- Houses a radio module at the back of an outdoor cart, and must let its signal out to the rear.
- Datum: the middle of the flat steel back plate's outer face; x across, y up, z away from the cart.
- Fixing points at (±44, 25) and (±44, -41), with screws from the plate's side.
- A foam strip, 1.5 mm thick and 4 mm wide, lies on the plate under the box's edge and must be squeezed to 1 mm.
- Module: a 76 x 44 x 1.6 mm board with holes at 68 x 36 mm about the datum. Two antennas, 3 mm tall, face outward within 37 x 15 mm; parts behind it are 5 mm tall. Keep at least 5 mm of air before the antennas. Its lead comes in through an 8 mm hole in the plate at (-36, -17).
- Room: 120 x 110 mm, 30 mm deep.
- Sun, rain, knocks from walls.
- 500 a year.

Metal would block the radio, so the box is plastic, and ASA stands up to sunlight. Bosses, board posts and shell come out of one injection mould; at 500 a year a single cavity is plenty.

The box is 106 x 100 mm and reaches z = 24, with 2.5 mm walls and 1 degree of draft. Four 7 mm bosses stand 1 mm proud of the edge. They land on the plate and set the foam's squeeze, however hard the screws are driven. Ribs tie them to the side walls, 1.2 mm thick at the free edge and 1.6 mm at the end wall, which keeps thick spots out of the side walls. The bosses' own walls grow to 2.5 mm at the end wall, as thick as that wall, and can leave shallow sink marks on its outside; these harm only its looks.

Four posts, 9 mm tall, hold the board by its outward face. That leaves 6 mm between antennas and wall. A shallow panel, 46 x 66 mm and 0.6 mm deep, thins the wall before them to 1.9 mm. All screws cut their own threads in moulded pilot holes, 2.9 mm in the bosses for 3.5 x 13 mm tapping screws and 2.4 mm in the posts for 2.9 x 9.5 mm ones, so no inserts are needed.

CAD program (build123d, mm):

```python
"""Rear box."""

import math
from build123d import *

WINDOW_R = 10
ANCHOR_GRID = (68, 36)
POD_W = 106
POD_H = 100
POD_D = 24
POD_WALL = 2.5
POD_R = 3.5
POD_SCREWS, POD_PANEL = (88, 25), (46, 66, 0.6)
POD_BOSS, POD_PILOT, POD_POST, POD_POST_PILOT, POD_POST_H = 7, 2.8, 5.8, 2.3, 9
POD_LOW_SCREW = -41  # height of the lower two screws
POD_GAP = 1
LOW = (Align.CENTER, Align.CENTER, Align.MIN)


def tan(degrees):
    return math.tan(math.radians(degrees))


def grid(across, along):
    return [(i * across / 2, k * along / 2) for i in (-1, 1) for k in (-1, 1)]


POD_HOLES = [(side * POD_SCREWS[0] / 2, z) for z in (POD_SCREWS[1], POD_LOW_SCREW) for side in (-1, 1)]


def outline(points, plane=Plane.XY):
    """A closed outline; a third number on a point is the radius of that corner."""
    area = sum(a[0] * b[1] - b[0] * a[1] for a, b in zip(points, [*points[1:], points[0]]))
    with BuildSketch(plane) as sketch:
        Polygon(*[tuple(p[:2]) for p in (points if area > 0 else points[::-1])], align=None)
        for p in points:
            if len(p) > 2 and p[2]:
                fillet(sketch.vertices().sort_by_distance((p[0], p[1], 0))[0], p[2])
    return sketch.sketch


def boss(places, radius, z_from, z_to, draft=0, mode=Mode.ADD):
    """Round bosses along Z that have the radius at z_from and narrow by the draft toward z_to."""
    tip = radius - abs(z_to - z_from) * tan(draft)
    with Locations(*[(*p, min(z_from, z_to)) for p in places]):
        if draft:
            Cone(*((radius, tip) if z_to > z_from else (tip, radius)), abs(z_to - z_from), align=LOW, mode=mode)
        else:
            Cylinder(radius, abs(z_to - z_from), align=LOW, mode=mode)


def bore(places, d, z_from, z_to, draft=0):
    boss(places, d / 2, z_from, z_to, draft, Mode.SUBTRACT)


floor = POD_D - POD_WALL
with BuildPart() as box:
    with BuildSketch():
        RectangleRounded(POD_W, POD_H, POD_R)
    extrude(amount=POD_D, taper=1)
    fillet(box.edges().group_by(Axis.Z)[-1], 1.5)
    with BuildSketch():
        RectangleRounded(POD_W - 2 * POD_WALL, POD_H - 2 * POD_WALL, POD_R - POD_WALL)
    extrude(amount=floor, taper=1, mode=Mode.SUBTRACT)
    with BuildSketch(Plane.XY.offset(POD_D)):
        RectangleRounded(*POD_PANEL[:2], WINDOW_R)
    extrude(amount=-POD_PANEL[2], taper=10, mode=Mode.SUBTRACT)
    split(bisect_by=Plane.XY.offset(POD_GAP))
    boss(POD_HOLES, POD_BOSS / 2, 0, floor + 0.5, -0.6)
    for y, z in POD_HOLES:  # each boss is tied to the wall
        tie = POD_W / 2 - POD_WALL / 2
        extrude(outline([(y, z - 0.6), (math.copysign(tie, y), z - 0.6), (math.copysign(tie, y), z + 0.6), (y, z + 0.6)], Plane.XY.offset(2 * POD_GAP)), floor - POD_GAP, taper=-0.6)
    bore(POD_HOLES, POD_PILOT + 0.1, 0, floor, 0.5)
    boss(grid(*ANCHOR_GRID), POD_POST / 2, floor - POD_POST_H, floor + 0.5, -1)
    bore(grid(*ANCHOR_GRID), POD_POST_PILOT + 0.1, floor - POD_POST_H, floor, 0.6)

result = box.part
```
